One phase of a busbar block runs through this conductor: 63 A continuous, with fault peaks of 10 kA in it and in a parallel neighbour 13 mm away. Measured from its middle and its lower edge, it stands on edge in slots 2.3 to 2.5 mm wide at ±22.5 mm, and passes end walls whose inner faces are at about ±55.6 mm, where the slot floor is 1 mm higher. Beyond ±57.5 mm a plug's fork comes down over each end from the front and needs a contact 9 mm high and 2 mm thick, ending inside ±64.9 mm, where the sill of the middle socket thickens toward its foot. Three strips 5 mm wide are brazed to one face, each on a lap 8 mm high below the top edge, which is at 10 mm. The cabinet is dry. The yearly need is 150,000.

With the contact thickness given as 2 mm, strip of 10 × 2 mm makes the whole bar without bending. ETP copper carries 63 A in it at 3.2 A/mm². In a fault the neighbour pushes with about 1.54 N/mm; over the 45 mm between the middle slots that is some 58 MPa.

The bar is parted and notched from strip of its own width, 128.6 mm long. A 1 mm notch along the lower edge of each end leaves the 9 mm blade and a shoulder at 55.3 mm, which meets the end wall and keeps the bar central. On the front edge of each blade a 20° bevel, coined 0.5 mm deep into both faces, leaves a 1 mm nose that spreads the fork. The section there is 17.3 mm², or 3.6 A/mm². The end corners are cut back by 0.8 mm.

The model, in CadQuery:

```python
"""Phase bar."""

from math import radians, tan
import cadquery as cq

PITCH = 45
HALF = 1.5 * PITCH
OVER = 2  # a cut runs this far out of the piece
OUT = HALF + OVER
COPPER_T, BAR_Z, BAR_END, BAR_SHOULDER, BAR_STEP = 2, (4, 14), 64.3, 55.3, 1
BLADE_TAPER = 0.8
BEVEL, BEVEL_ANGLE, BEVEL_X = 0.5, 20, 57.5
BEVEL_L = BEVEL / tan(radians(BEVEL_ANGLE))


def across(points, x):
    """An outline in y and z, extruded over the span x."""
    return cq.Workplane("YZ", origin=(x[0], 0, 0)).polyline(points).close().extrude(x[1] - x[0])


def bar_end():
    """One end of the bar in the flat: the blade of a socket, and the shoulder that locates the bar."""
    high, corner = BAR_Z[1] - BAR_Z[0], BAR_END - BLADE_TAPER
    return [(BAR_SHOULDER, 0), (BAR_SHOULDER, BAR_STEP), (corner, BAR_STEP), (BAR_END, BAR_STEP + BLADE_TAPER), (BAR_END, high - BLADE_TAPER), (corner, high)]


bar = (
    cq.Workplane("XY")
    .polyline([*bar_end(), *((-x, y) for x, y in reversed(bar_end()))])
    .close()
    .extrude(COPPER_T)
)

top = BAR_Z[1] - BAR_Z[0]
for face, edge in ((0, BEVEL), (COPPER_T, COPPER_T - BEVEL)):
    bevel = across([(top - BEVEL_L, face), (top + OVER, face), (top + OVER, edge), (top, edge)], (BEVEL_X, OUT))
    bar = bar.cut(bevel).cut(bevel.mirror("YZ"))

result = bar
```
